- Air inlet of a bench gauge: a station's supply hose of 6 mm bore is pushed onto it by hand and must stay on at 2 bar.
- It is fixed in an aluminium block, in a seat 6 mm across and 10 mm deep with a flat floor and a 0.3 mm chamfer at its mouth. A 4.8 mm air way goes on from there.
- The start valve behind it opens 6.7 mm²; the nipple should not be narrower.
- Someone will catch the hose: 100 N sideways, 29 mm out from the mouth of the seat.
- Coolant drips on it. 40 are needed a year.

The sideways pull settles the section. The spigot is 5.96 mm across, to bond into the 6 mm seat, and the bore is 3.3 mm. At the mouth of the seat that gives 100 N × 29.3 mm / 18.8 mm³ = 156 MPa, against a yield of 205 MPa for annealed stainless 303. The bore still passes 8.6 mm², more than the valve behind it.

The spigot is 10 mm long and stands on the floor of the seat, so its depth needs no measuring. Outside, a 6.2 mm stem runs 30 mm and carries two 6.7 mm barbs with long fronts and steep backs. The tip narrows to 5.2 mm so that the hose starts easily.

It is turned from bar. The 40 mm bore is drilled from both ends, and a 60 degree cone in the tip takes the lathe centre while the barbs are cut.

The model, in build123d:

```python
"""Hose nipple. Origin: on its axis, level with the mouth of its seat."""

import math
from build123d import *

LEAD_IN = 0.3  # chamfer at hole mouths and spigot ends
GLUE_GAP = 0.04  # on diameter
NIPPLE_D, NIPPLE_L, BARB_D, BARB_L, BARB_BACK, NIPPLE_TIP_D = 6.2, 30, 6.7, 5.5, 0.5, 5.2  # for hose of 6 mm bore
NIPPLE_SEAT_D, NIPPLE_SPIGOT_L = 6, 10  # it stands on the floor of its seat, bonded and sealed with retaining compound
NIPPLE_BORE, NIPPLE_CENTRE_D = 3.3, 3.9
DOWN = (Align.CENTER, Align.CENTER, Align.MAX)


def centre_cone(d):
    """The 60 degree seat of a lathe centre."""
    Cone(0, d / 2, d / 2 / math.tan(math.radians(30)), align=DOWN, mode=Mode.SUBTRACT)


def half_section(points):
    """The sketch of a turned piece, from its corners as (radius, z)."""
    with BuildSketch(Plane.XZ) as section:
        with BuildLine():
            Polyline(*points, close=True)
        make_face()
    return section.sketch


r, spigot_r = NIPPLE_D / 2, (NIPPLE_SEAT_D - GLUE_GAP) / 2
first, second = NIPPLE_L - BARB_L, NIPPLE_L - 2 * BARB_L
with BuildPart() as nipple:
    revolve(half_section([
        (0, -NIPPLE_SPIGOT_L), (spigot_r - LEAD_IN, -NIPPLE_SPIGOT_L), (spigot_r, LEAD_IN - NIPPLE_SPIGOT_L), (spigot_r, -LEAD_IN), (r, 0),
        (r, second - BARB_BACK), (BARB_D / 2, second), (r, first - BARB_BACK), (BARB_D / 2, first),
        (NIPPLE_TIP_D / 2, NIPPLE_L), (0, NIPPLE_L)]), Axis.Z)
    Hole(NIPPLE_BORE / 2)
    with Locations((0, 0, NIPPLE_L)):
        centre_cone(NIPPLE_CENTRE_D)

result = nipple.part
```
